- Carries a robot's drive wheel and its last gear in two plain bronze bushes.
- Datum: Z along the axis, outward from the robot's middle, mm.
- Inner bush: bore 3, outside 5, Z 43.2 to 47.2. It must not work out of its seat toward the gear. Nothing may reach inward past Z 41.8.
- Gear: acetal, bore 4.96, Z 50.8 to 55.8, pressed on from the inner end.
- Gear case's lid: inner face at Z 57.2, with a 7 mm hole.
- Outer bush: bore 6, Z 61.6 to 67.6.
- Wheel: ABS, socket from Z 68.2 to a floor at Z 74.5, with two flats 4.9 apart. An M2.5 screw enters 6 mm.
- Loads: 50 N radially at Z 73.3, 36 N at the gear's teeth, 0.4 N m of twist.
- 20,000 a year.

Round steps along one axis make this a turned part, and free-cutting steel suits a small bar lathe.

From the inner end, the diameters are 2.92, 3.6, 5, 8 and 5.92 mm. The two journals run with 0.08 mm of play. The 3.6 mm neck starts 0.4 mm outside the inner bush and keeps it in its seat. The gear presses onto the knurled 5 mm seat up to the 8 mm collar, which stops 0.2 mm short of the lid and limits end play.

The neck is the weakest section. Wheel and tooth loads together put up to 44 N on the inner bush: 44 × 5.4 / 4.6 = 52 MPa, which is low for this steel.

Two milled flats, 4.8 mm apart, turn the wheel. An M2.5 thread 7 mm deep takes its screw, and the shaft's end meets the socket's floor, so the screw clamps plastic against steel.

The model, in build123d:

```python
"""Output shaft. The neck keeps the inner bush in its seat, the gear is pressed on the knurled seat, and the wheel sits on the flats."""

from build123d import *

TYRE_Y = 73.3
HUB_FLOOR = 1.2
PLANES = ((41, 43), (43.6, 46.1), (46.7, 50.2), (50.8, 55.8))  # faces of each stage's wheel
CASE_OUT = 57.2
END_PLAY = 0.2
SHAFT_FROM, JOURNAL, NECK, SEAT, COLLAR, SHAFT_D, FLATS, FLATS_FROM = 42, 3, 3.6, 5, 8, 6, 4.8, 68
BOSS_END = 47.2
PLAY = 0.08
UP = (Align.CENTER, Align.CENTER, Align.MIN)
SHAFT_END, COLLAR_END, SHAFT_TAP = TYRE_Y + HUB_FLOOR, CASE_OUT - END_PLAY, (2.5, 7, 9)  # thread, its depth, depth of the drill
TAP_DRILL = 2.05
INNER_R, OUTER_R = (JOURNAL - PLAY) / 2, (SHAFT_D - PLAY) / 2
SHAFT_PROFILE = ((INNER_R - 0.3, SHAFT_FROM), (INNER_R, SHAFT_FROM + 0.3), (INNER_R, BOSS_END + 2 * END_PLAY), (NECK / 2, BOSS_END + 2 * END_PLAY),
                 (NECK / 2, PLANES[3][0] - 0.2), (SEAT / 2 - 0.3, PLANES[3][0] - 0.2), (SEAT / 2, PLANES[3][0] + 0.1),
                 (SEAT / 2, PLANES[3][1]), (COLLAR / 2, PLANES[3][1]), (COLLAR / 2, COLLAR_END), (OUTER_R, COLLAR_END), (OUTER_R, SHAFT_END - 0.3), (OUTER_R - 0.3, SHAFT_END))

thread, tapped, drilled = SHAFT_TAP
with BuildPart() as shaft:
    with BuildSketch(Plane.XZ):
        Polygon((0, SHAFT_FROM), *SHAFT_PROFILE, (thread / 2, SHAFT_END), (thread / 2, SHAFT_END - tapped), (TAP_DRILL / 2, SHAFT_END - tapped), (TAP_DRILL / 2, SHAFT_END - drilled),
                (0, SHAFT_END - drilled - 0.3 * TAP_DRILL), align=None)
    revolve()
    with Locations((FLATS / 2 + 1, 0, FLATS_FROM), (-FLATS / 2 - 1, 0, FLATS_FROM)):
        Box(2, SHAFT_D, SHAFT_END - FLATS_FROM, align=UP, mode=Mode.SUBTRACT)

result = shaft.part
```
